The four big leg drives of a robot have their plugs and cooling grooves exposed at the back. They need a shroud that takes knocks and falls, keeps fingers off the plugs and lets warm air out: 800 a year.

Measure depths from the drive's output face. The drive is 148 mm across and ends at depth 99.5. The plate that holds it ends at depth 21 and is 180 mm across on the inner drives, 156 on the outer ones. Two M3 threads for the shroud lie opposite each other on a 141 mm circle, under a seat at depth 89. The plugs sit a quarter turn from them, all on one side. There a cable up to 10 mm thick leaves sideways at about depth 91, and wires cross the drive's back as far as depth 112.

On the inner drives the robot's mid-plane is at depth 136, with the other leg's shroud beyond it. On the outer drives the thigh's cover surrounds the shroud as far as depth 47, with an opening 177 mm across.

At 800 a year a moulded cup is the natural form, and PC-ABS takes the knocks. It is 176 mm across with a 2 mm wall, which leaves a 12 mm ring of air round the drive. On the outer drives it clears the thigh's cover by 0.5 mm all round. Its mouth stops 0.5 mm short of the holding plate, so the cup rests on its screws alone.

The end lies at depth 118. Its inner face, at 116, clears the wires, and on the inner drives 18 mm remain to the mid-plane. The edge steps in towards the end, so a fall meets a sloped shoulder and not a sharp rim.

A slot of 56 x 11 mm at depth 91 lets the cable out, and needs a slide in the tool. A slot 14 mm wide would let a finger 12 mm thick pass beside the cable to the plugs, with 2 mm to spare. At 11 mm the slot is 1 mm too narrow for that finger, and still passes the 10 mm cable with 0.5 mm on either side. Twelve slots of 20 x 4 mm in the end pass air. Two pillars with 1° of draft stand on the drive's seats. Their wells take M3 screws whose heads sit 14 mm above the seat.

CAD program (build123d, mm):

```python
"""Drum guard. Black shroud of a large module: guards its plugs and leads air over its fins. Drawn in the module's frame."""

import math
from collections import namedtuple
from dataclasses import dataclass
from build123d import *

BEARING_PRESS = 0.015
COVER_WALL = 2
DRAFT = 1  # degrees, on moulded covers
CLEAR = {2: 2.4, 2.5: 2.9, 3: 3.4, 4: 4.5, 5: 5.5, 6: 6.6, 8: 9}
HEAD = {2: 3.8, 2.5: 4.5, 3: 5.5, 4: 7, 5: 8.5, 6: 10, 8: 13}  # ISO 4762
Ring = namedtuple("Ring", "bore d width")
Bolts = namedtuple("Bolts", "circle size")
MID_WALL = 3
SHIELD_WEB, SHIELD_SPIGOT, SHIELD_RIM = 2.5, 4, 3
BEARING_LIP = 1
WAVE_ROOM = 1.5
FLANGE_SEAT = 8  # the output flange reaches so far into the roller bearing
CAP_FLANGE = 2
CAP_HEIGHT = 12.5
HOUSING_WALL = 2.5
GUARD_GRIP = 14


@dataclass(frozen=True)
class Module:
    """One size of joint. Its output face is z = 0, stations are depths behind it, and its sockets lie toward +x."""

    tag: str
    d: float
    flute_d: float  # round the gear chamber, between the screws' ribs
    nose_d: float
    nose: float  # output face to mounting shoulder
    plate: float  # thickness of the link that holds it
    cover: float
    count: int  # screws on each main bolt circle
    mount: Bolts
    output: Bolts
    rear: Bolts
    pilot_d: float
    pilot: float
    dowel: float  # also the drive pins and carrier screws
    seal: Ring
    roller: Ring
    roller_at: float
    gear: Ring
    carrier: float
    sun_d: float
    tube_d: float
    ball_name: str
    ball: Ring
    stator: Ring
    end_turns: float
    hub_d: float
    board_d: float
    pin_circle: float
    phase_pin: float
    thermistor: tuple  # angles of its two pins
    encoder_d: float
    ratio: int

    gear_at = property(lambda m: m.roller_at + FLANGE_SEAT)
    roller_end = property(lambda m: m.roller_at + m.roller.width)
    housing_at = property(lambda m: m.nose + m.cover)
    wall_at = property(lambda m: m.gear_at + m.gear.width)
    motor_at = property(lambda m: m.wall_at + MID_WALL)
    stack_at = property(lambda m: m.motor_at + 1 + m.end_turns)
    shield_at = property(lambda m: m.stack_at + m.stator.width + m.end_turns + 1)
    rim_at = property(lambda m: m.shield_at + SHIELD_SPIGOT)
    board_at = property(lambda m: m.rim_at + SHIELD_RIM)
    back_at = property(lambda m: m.board_at + CAP_FLANGE)
    length = property(lambda m: m.board_at + CAP_HEIGHT)
    front_ball_at = property(lambda m: m.wall_at + BEARING_LIP)
    rear_ball_at = property(lambda m: m.shield_at + SHIELD_WEB - BEARING_LIP - WAVE_ROOM - m.ball.width)
    encoder_at = property(lambda m: m.shield_at + SHIELD_WEB + 0.5)
    encoder_bore = property(lambda m: m.tube_d + 5)
    root_d = property(lambda m: m.stator.d + 2 * HOUSING_WALL)
    guide_d = property(lambda m: m.tube_d - 3)
    ball_seat = property(lambda m: m.ball.d - BEARING_PRESS)
    gear_pin = property(lambda m: (m.gear.d - m.gear.bore) / 2 - 1)
    core = property(lambda m: "S" if m.tag == "S" else "ML")  # medium and large share board, encoders and collar


LARGE = Module(
    "L", d=148, flute_d=129, nose_d=124, nose=21, plate=14, cover=5, count=8, mount=Bolts(137, 6), output=Bolts(80, 6), rear=Bolts(141, 3),
    pilot_d=60, pilot=3, dowel=6, seal=Ring(104, 112, 5), roller=Ring(100, 116, 8), roller_at=7,
    gear=Ring(116, 124, 34), carrier=9, sun_d=20, tube_d=14, ball_name="6805", ball=Ring(25, 37, 7),
    stator=Ring(100, 132, 16), end_turns=5, hub_d=88, board_d=96, pin_circle=78, phase_pin=2.5, thermistor=(104, 256), encoder_d=34, ratio=20,
)
FLIP = Rot(X=180)


def within(place, places):
    return [place * p for p in places]


def sunk(places, depth):
    return [p * Pos(Z=-depth) for p in places]


def bolt_circle(d, count, first=0, z=0):
    """Evenly spaced places; first is a fraction of their spacing."""
    return [Rot(Z=360 * (k + first) / count) * Pos(d / 2, 0, z) for k in range(count)]


def guard_holes(m):
    """Two more threads at a module's back, for the cover that hides its plugs."""
    return [p * FLIP for p in bolt_circle(m.rear.circle, 2, 0.5, -m.back_at)]


GUARD_D, GUARD_LENGTH = 176, 97
HANGING = (Align.CENTER, Align.CENTER, Align.MAX)


def outline(plane, *corners):
    """A polygon on a plane from (u, v) or (u, v, corner radius)."""
    points, arcs, edges = [Vector(*c[:2]) for c in corners], [], []
    for before, here, after, corner in zip(points[-1:] + points, points, points[1:] + points, corners):
        a, b = (before - here).normalized(), (after - here).normalized()
        half, r = math.acos(a.dot(b)) / 2, sum(corner[2:])
        arcs.append((here + a * (r / math.tan(half)), here + (a + b).normalized() * (r / math.sin(half) - r), here + b * (r / math.tan(half))))
    for arc, following, corner in zip(arcs, arcs[1:] + arcs, corners):
        if corner[2:]:
            edges.append(Edge.make_three_point_arc(*arc))
        if (following[0] - arc[2]).length > 1e-6:
            edges.append(Edge.make_line(arc[2], following[0]))
    face = Face(Wire(edges))
    return plane * (face if face.normal_at().Z > 0 else -face)


def at_x(x):
    """Side view (y, z); extrudes outward."""
    return Plane.YZ.offset(x)


def at_z(z):
    """Plan view (x, y); extrudes upward."""
    return Plane.XY.offset(z)


def drill(places, d, depth):
    with Locations(*places):
        Cylinder(d / 2, depth, align=HANGING, mode=Mode.SUBTRACT)


def cones(feet, d, reach):
    """Drafted pins that widen from each foot along its z."""
    return [Solid.make_cone(d / 2, d / 2 + reach * math.tan(math.radians(DRAFT)), reach, Plane(foot)) for foot in feet]


def screw_wells(feet, reach, size=3, grip=COVER_WALL):
    """For the sunk screws that hold a cover's bosses to the metal under them."""
    drill(sunk(feet, -grip), CLEAR[size], grip + 0.5)
    add(cones(sunk(feet, -grip), HEAD[size] + 0.8, reach), mode=Mode.SUBTRACT)


def guard_posts(m, place, reach):
    """Pillars by which a cover stands on the back of a module, with their screw wells."""
    feet, step = within(place, guard_holes(m)), CAP_HEIGHT - CAP_FLANGE + 1.5
    add(cones(feet, m.rear.size + 3, GUARD_GRIP) + cones(sunk(feet, -step), HEAD[m.rear.size] + 4, reach - step))
    screw_wells(feet, reach, m.rear.size, GUARD_GRIP)


def slot(plane, length, width, v, u=0):
    """An oblong whose ends are full rounds."""
    half, r = length / 2, width / 2
    return outline(plane, (u - half, v - r, r), (u + half, v - r, r), (u + half, v + r, r), (u - half, v + r, r))


def guard_body(wall=0):
    r, mouth, end = GUARD_D / 2 - wall, -LARGE.nose - 0.5, wall - LARGE.nose - GUARD_LENGTH
    crown = [(GUARD_D / 2 - inset - wall / 2, end + z, 3) for inset, z in ((13, 9), (24, 7), (29, 0))]
    return Solid.revolve(outline(Plane.XZ, (0, mouth), (r, mouth), (r - 1.3, end + 21 - wall / 2, 10 - wall), *crown, (0, end)), 360, Axis.Z)


def guard_slot():
    """The cable's way in or out, too narrow for a 12 mm finger."""
    return Solid.extrude(slot(at_x(LARGE.d / 2), 56, 11, -LARGE.board_at - 4), (50, 0, 0))


end = -LARGE.nose - GUARD_LENGTH
with BuildPart() as part:
    add(guard_body())
    add([guard_body(COVER_WALL), guard_slot()], mode=Mode.SUBTRACT)
    guard_posts(LARGE, Location(), -end - LARGE.back_at - 9.5)
    with BuildSketch(at_z(end)):
        with PolarLocations(42, 12):
            SlotOverall(20, 4)
    extrude(amount=COVER_WALL, mode=Mode.SUBTRACT)

result = part.part
```
